An underwater lamp and camera housing of about 3 kg needs a stand on the tail of a crawler. Datum: x forward from the hull's rear wall, y from the lamp's middle, z up from the ground.
- Base: welded pad of painted mild steel with its top at z 334, two M6 threads at x −62, y ±24.
- Lamp: its flat back stands upright at x −95, with M6 threads at y ±30, z 415. It looks rearward.
- A cable connector, 22 mm across flats, sticks out of the lamp's back at y 0, z 384. It is fitted and sealed before the lamp goes on its stand and must not be disturbed.
- Knocks: allow 300 N at the lamp's centre, 42 mm behind its back, in any direction.
- Salt or foul water; stainless lamp housing.
- 80 a year.

The connector settles the shape. A closed hole would mean threading the stand over a sealed plug, so the upright is a fork. Its slot is 30 mm wide and open at the top, and it slides up past the connector with at least 2 mm to spare on each side. The prongs carry the two lamp screws.

The rest is a single fold: an L, 80 mm wide, whose foot lies on the pad under two M6 screws. It is laser-cut from 6 mm sheet. A level 300 N knock from ahead or behind at z = 415 bends the upright just above the foot with 300 × 75 / (80 × 6² / 6) = 47 MPa, about a quarter of yield. The worst knock comes aslant, forward and up: its lever to the foot's screws is √(75² + 78²) = 108 mm, and it bends the foot across their holes with 300 × 108 / ((80 − 2 × 6.6) × 6² / 6) = 81 MPa, about two fifths of yield.

316 matches the housing, so the two don't corrode each other, and it needs no paint under the screws. The pad does: the screws join the two metals, so in salt water the stainless steel eats the mild steel wherever its paint is broken, beside the foot as well as under it. So the pad keeps its paint whole under the foot, scratches round it are touched up once the stand is on, and thread locker fills its threads.

The model, in build123d:

```python
"""Lamp bracket."""

import math
from build123d import *

SIDES = (1, -1)
Z = Vector(0, 0, 1)
CLEAR = {3: 3.4, 4: 4.5, 5: 5.5, 6: 6.6, 8: 9, 10: 11, 12: 13.5}
BEND_R = {3: 3, 4: 4, 5: 5, 6: 12, 8: 10}  # inner radius for each thickness
PAD = (66, 20, 8)
CLAMP_PITCH = 48
TAIL_TOP = 326
LAMP_AT = (-95, 147, 415)
LAMP_SCREW_Y = 30
LAMP_PORT = 31
LAMP_FOOT_X = -62
BRACKET_T = 6


def sin(degrees):
    return math.sin(math.radians(degrees))


def tan(degrees):
    return math.tan(math.radians(degrees))


class Outline(BaseSketchObject):
    """A closed outline through points (x, y), or (x, y, r) where the corner is rounded."""

    def __init__(self, *points, mode=Mode.ADD):
        ends, edges = [], []
        for before, here, after in zip(points[-1:] + points[:-1], points, points[1:] + points[:1]):
            p, r = Vector(*here[:2]), here[2] if len(here) > 2 else 0
            u, v = (Vector(*before[:2]) - p).normalized(), (Vector(*after[:2]) - p).normalized()
            half = u.get_angle(v) / 2
            ends.append((p + u * (r / tan(half)), p + (u + v).normalized() * (r / sin(half) - r), p + v * (r / tan(half))) if r else (p, None, p))
        for (a, middle, b), (following, _, _) in zip(ends, ends[1:] + ends[:1]):
            if middle is not None:
                edges.append(Edge.make_three_point_arc(a, middle, b))
            if (following - b).length > 1e-6:
                edges.append(Edge.make_line(b, following))
        face = Face(Wire(edges))
        super().__init__(face if face.normal_at().Z > 0 else -face, mode=mode)


class Strip(Outline):
    """The section of a bent sheet: the points are the corners of its outer face, and the metal lies to their left."""

    def __init__(self, thickness, *points, mode=Mode.ADD):
        p = [Vector(*q) for q in points]
        left = [Z.cross(b - a).normalized() for a, b in zip(p, p[1:])]
        shifts = [(a + b) * (thickness / (1 + a.dot(b))) for a, b in zip(left[:1] + left, left + left[-1:])]
        bent = [0] + [1] * (len(p) - 2) + [0]
        outer = [(q.X, q.Y, k * (BEND_R[thickness] + thickness)) for q, k in zip(p, bent)]
        inner = [((q + s).X, (q + s).Y, k * BEND_R[thickness]) for q, s, k in zip(p, shifts, bent)]
        super().__init__(*outer, *inner[::-1], mode=mode)


class Bore(BasePartObject):
    """A round hole down from the present place, through points (diameter, depth)."""

    def __init__(self, *steps):
        points = [(0, 0, 0), *((d / 2, 0, -z) for d, z in steps)] + ([(0, 0, -steps[-1][1])] if steps[-1][0] else [])
        super().__init__(Solid.revolve(Face(Wire.make_polygon(points)), 360, Axis.Z), mode=Mode.SUBTRACT)


class Through(Bore):
    def __init__(self, d, depth):
        super().__init__((d, 0), (d, depth))


foot = TAIL_TOP + PAD[2]
with BuildPart() as bracket:
    with BuildSketch(Plane.XZ):
        Strip(BRACKET_T, (LAMP_AT[0], LAMP_AT[2] + 11), (LAMP_AT[0], foot), (LAMP_FOOT_X + 13, foot))
    extrude(amount=LAMP_SCREW_Y + 10, both=True)
    with BuildSketch(Plane.YZ.offset(LAMP_AT[0])):
        with Locations(*[(s * LAMP_SCREW_Y, LAMP_AT[2]) for s in SIDES]):
            Circle(CLEAR[6] / 2)
        with Locations((0, LAMP_AT[2])):  # a fork, which slides on past the fitted connector
            SlotCenterToCenter(2 * LAMP_PORT, 30, rotation=90)
    extrude(amount=BRACKET_T, mode=Mode.SUBTRACT)
    with Locations(*[(LAMP_FOOT_X, s * CLAMP_PITCH / 2, foot + BRACKET_T) for s in SIDES]):
        Through(CLEAR[6], BRACKET_T)

result = bracket.part
```
